A pair of these fingers clamps a moulding's sprue below a small gripper. Datum: the gripper's centre plane and the jaw's centreline.

- Jaw: 8 mm high, with its outer face 16 mm from the centre plane when open. It moves 4 mm inward. Two M3 threads, 7 mm apart along the jaw, lie on its centreline; the jaw's end is 3.5 mm ahead of the front one.
- Sprue: 4 to 8 mm in diameter, parallel to the jaw, its axis 31.5 mm below the datum.
- When open, the pair must leave at least 8.5 mm for the sprue to enter.
- Grip force at the sprue: 19 N. The sprue pulls with 3 N in a hard stop.
- The finger must not turn on the jaw.
- Light marks on the sprue are acceptable.
- 20 a year.

A sprue may be marked, so bare metal can grip it and no pad is needed. The finger is one profile milled in aluminium 6061-T6, 14 mm wide to span both screws and end level with the jaw.

It bolts to the jaw's outer face and reaches down and inward. The gripping face lies 4.5 mm from the centre plane, so the pair opens to 9 mm and shuts to 1. A shallow notch, 3.5 mm in radius and 0.6 mm deep, centres the sprue 31.5 mm down.

A slot 1.5 mm deep and 8.06 mm high fits over the jaw and stops the finger turning, so the screws only clamp. They see 19 × 35.5 / 4 / 2 = 84 N each.

Just below the jaw the arm is at least 6 mm thick: 19 N × 27.5 mm over 84 mm³ is 6 MPa. The inner corner has a 3.5 mm radius.

The model, in CadQuery:

```python
"""Sprue finger.

x points outward from the jaw's outer face, which lies 16 mm from the gripper's centre plane when open.
y points up from the jaw's centreline; z runs along the jaw, from midway between the screws.
"""

import cadquery as cq

CLEAR = {2: 2.4, 2.5: 2.9, 3: 3.4, 4: 4.5, 5: 5.5, 6: 6.6}
PLAY = 0.06
SMALL = dict(jaw_h=8, finger=(-2, 3), jaw_screws=(14, 21))
JAW_OPEN = 13
SPRUE_Z, SPRUE_W, SPRUE_SLOT = 10.5, 14, 1.5
SPRUE_GAP = 9  # between the open fingers; they shut to 1, and their notches take sprues of 3 to 9
SPRUE_FACE = SPRUE_GAP / 2 - JAW_OPEN - SMALL["finger"][1]
SPRUE_OUTLINE = ((-SPRUE_SLOT, 6), (-SPRUE_SLOT, -9), (SPRUE_FACE, -9), (SPRUE_FACE, -37), (-2, -37), (6, -11), (6, 6))
SPRUE_NOTCH = dict(y=-31.5, r=3.5, depth=0.6)

outer = SPRUE_OUTLINE[-1][0]

notch = (
    cq.Workplane("XY")
    .center(SPRUE_FACE + SPRUE_NOTCH["depth"] - SPRUE_NOTCH["r"], SPRUE_NOTCH["y"])
    .circle(SPRUE_NOTCH["r"])
    .extrude(SPRUE_W / 2, both=True)
)
slot = (
    cq.Workplane("XY")
    .box(SPRUE_SLOT, SMALL["jaw_h"] + PLAY, SPRUE_W)
    .translate((-SPRUE_SLOT / 2, 0, 0))
)

finger = (
    cq.Workplane("XY")
    .polyline(SPRUE_OUTLINE)
    .close()
    .extrude(SPRUE_W / 2, both=True)
    .edges("|Z")
    .edges(cq.selectors.NearestToPointSelector((*SPRUE_OUTLINE[1], 0)))
    .fillet(SPRUE_NOTCH["r"])
    .cut(notch)
    .cut(slot)
)

result = (
    finger.copyWorkplane(cq.Workplane("YZ", origin=(outer, 0, 0)))
    .pushPoints([(0, z - SPRUE_Z - SPRUE_W / 2) for z in SMALL["jaw_screws"]])
    .hole(CLEAR[3], outer)
)
```
